Fifteen circuits turn a corner here, from probes under a robot tool plate to a D-sub plug on its rim. Positions are from the plate's centre, heights from its coupling face.

- The plate is 17.5 mm thick; robot and tool bear on its faces and mustn't touch this part.
- Plate pocket: 6.2 mm deep, 38.2 mm wide, from 34.4 mm out, widening beyond 40 mm. Rim flat at 52 mm. M3 threads at ±22 mm, 47 mm out.
- Room for the leads in the plate: 12.5 mm deep from the coupling face, open through the flat, 27 mm wide there and wider over the contacts, ending 36 mm out.
- Contacts: 2.02 mm shanks, 2.8 × 0.8 mm heads, at 4.5 mm pitch; eight at 37.5 mm, seven at 42 mm. Leads are soldered to them in place.
- D-sub: back shell 27.6 × 10.7 mm, two 4-40 posts 33.32 mm apart, screwed into the flat.
- 24 V, -35 to 80 °C.
- 300 a year, with no budget for a mould.

With no mould, this is a milled part, and soldering in place rules out plastics that soften under the iron. Black phenolic laminate insulates, machines cleanly and takes the heat. Its plies lie flat in the foot.

The shape is an L. A 6 mm foot fills the pocket, and a 40 × 6 mm wall stands against the flat. At 17.1 mm high and set 0.2 mm below the coupling face, it clears both bearing faces. Two ears spread from the foot to reach the M3 threads, with counterbores for the heads.

The wall has a D-shaped window 0.15 mm larger a side than the back shell, so the plug goes in one way up only. The posts pass through the wall and clamp it to the plate.

Under the contacts the foot is thinned to 3 mm, which leaves 2.2 mm to grip each shank. From 41 mm inward the whole tongue is that low, so an iron reaches the solder cups from behind.

The model, in CadQuery:

```python
"""Contact block. x and y are from the plate's centre, with the connector toward -y.

z = 0 is the contact side, 0.2 mm inside the coupling face; +z points to the tool.
"""

import math
import cadquery as cq

BODY_T = 17.5
FLAT_Y = -52
M3_CLEAR = 3.4
BLOCK_BACK = 0.2  # below both faces of the body, so that neither robot nor tool bears on it
WALL_W, WALL_T, WALL_H = 40, 6, BODY_T - 2 * BLOCK_BACK
FRONT_Y = FLAT_Y - WALL_T
FOOT_T = 6
TONGUE_W, TONGUE_Y, FOOT_R = 38, -34.5, 3.5
EAR_FRONT_Y, EAR_X = -56, 29  # the ear leaves the wall at 45 degrees
EAR_Y = EAR_FRONT_Y + EAR_X - WALL_W / 2
EAR_ROOT_Y, EAR_R = -40, 4.5
BLOCK_SCREWS = [(side * 22, -47) for side in (-1, 1)]
SCREW_SEAT_D, SCREW_SEAT_DEPTH = 6, 3.2
TROUGH_W, TROUGH_FLOOR, TROUGH_R = 35, 3, 2.25  # the leads' room in the foot
STEP_Y = -41  # behind this the whole tongue is as low as the trough, so that the solder cups stand free
CONTACT_PITCH = 4.5
CONTACT_ROWS = ((8, -37.5), (7, -42))  # count and y
CONTACT_HEAD_T = 0.8
CONTACT_SEAT_D = 2.9
CONTACT_HOLE_D = 2
CONTACT_PLACES = [((k - (count - 1) / 2) * CONTACT_PITCH, y) for count, y in CONTACT_ROWS for k in range(count)]
DSUB_Z = WALL_H / 2
DSUB_POSTS = 33.32
DSUB_MOUTH_W = 25.25
DSUB_MOUTH_H = 8.36
DSUB_MOUTH_R = 2.6
DSUB_SIDE_ANGLE = 10
DSUB_BACK_GROW = 1.15
WINDOW_PLAY = 0.15  # a side, round the back shell
POST_CLEAR = 3.1


def tan(angle):
    return math.tan(math.radians(angle))


def rounded(corners):
    """A sketch through (x, y) corners; a third number is the corner's radius."""
    points = [corner[:2] for corner in corners]
    outline = cq.Sketch().polygon([*points, points[0]])
    for x, y, *radius in corners:
        if radius:
            outline.vertices(cq.selectors.NearestToPointSelector((x, y, 0))).fillet(radius[0]).reset()
    return outline


def both_sides(half):
    """Corners on the +x side, followed by their mirror images."""
    return [*half, *[(-x, *rest) for x, *rest in reversed(half)]]


def foot_corners():
    """The contact block on the coupling face: a tongue for the contacts and two ears for the screws."""
    return both_sides([
        (WALL_W / 2, FRONT_Y), (WALL_W / 2, EAR_FRONT_Y, FOOT_R), (EAR_X, EAR_Y, EAR_R),
        (TONGUE_W / 2, EAR_ROOT_Y, FOOT_R), (TONGUE_W / 2, TONGUE_Y, FOOT_R),
    ])


def trough_corners():
    """The foot's trough for the leads, from the wall out through the tongue."""
    return both_sides([(TROUGH_W / 2, TONGUE_Y), (TROUGH_W / 2, FLAT_Y, TROUGH_R)])


def d_corners(grow=0):
    """The D of the connector's mouth, wide side up, larger by grow a side."""
    radius, height = DSUB_MOUTH_R + grow, DSUB_MOUTH_H + 2 * grow
    top = DSUB_MOUTH_W / 2 - DSUB_MOUTH_R + radius / tan((90 - DSUB_SIDE_ANGLE) / 2)
    return both_sides([(top - height * tan(DSUB_SIDE_ANGLE), -height / 2, radius), (top, height / 2, radius)])


POST_PLACES = [(side * DSUB_POSTS / 2, 0) for side in (-1, 1)]
FRONT = cq.Plane((0, FRONT_Y, DSUB_Z), (1, 0, 0), (0, -1, 0))  # the connector's seat on the wall
# The coupling side, with z pointing out of it; x is reversed, and the hole patterns are symmetric in x
UNDERSIDE = cq.Plane((0, 0, 0), (-1, 0, 0), (0, 0, -1))

foot, trough = rounded(foot_corners()), rounded(trough_corners())
window = rounded(d_corners(DSUB_BACK_GROW + WINDOW_PLAY))

wall = cq.Workplane("XY", origin=(0, FRONT_Y, 0)).box(WALL_W, WALL_T, WALL_H, centered=(True, False, False))
block = cq.Workplane("XY").placeSketch(foot).extrude(FOOT_T).union(wall)
block = block.cut(cq.Workplane("XY", origin=(0, 0, TROUGH_FLOOR)).placeSketch(trough).extrude(FOOT_T))
block = block.cut(
    cq.Workplane("XY", origin=(0, STEP_Y, TROUGH_FLOOR))
    .box(2 * EAR_X, TONGUE_Y - STEP_Y, FOOT_T, centered=(True, False, False))
)
# The D-shaped window takes the connector one way up only
block = block.cut(cq.Workplane(FRONT).placeSketch(window).extrude(-WALL_T))
block = block.cut(cq.Workplane(FRONT).pushPoints(POST_PLACES).circle(POST_CLEAR / 2).extrude(-WALL_T))
block = (
    block.copyWorkplane(cq.Workplane(UNDERSIDE))
    .pushPoints(CONTACT_PLACES)
    .cboreHole(CONTACT_HOLE_D, CONTACT_SEAT_D, CONTACT_HEAD_T, TROUGH_FLOOR)
)
block = (
    block.copyWorkplane(cq.Workplane(UNDERSIDE))
    .pushPoints(BLOCK_SCREWS)
    .cboreHole(M3_CLEAR, SCREW_SEAT_D, SCREW_SEAT_DEPTH, FOOT_T)
)

result = block
```
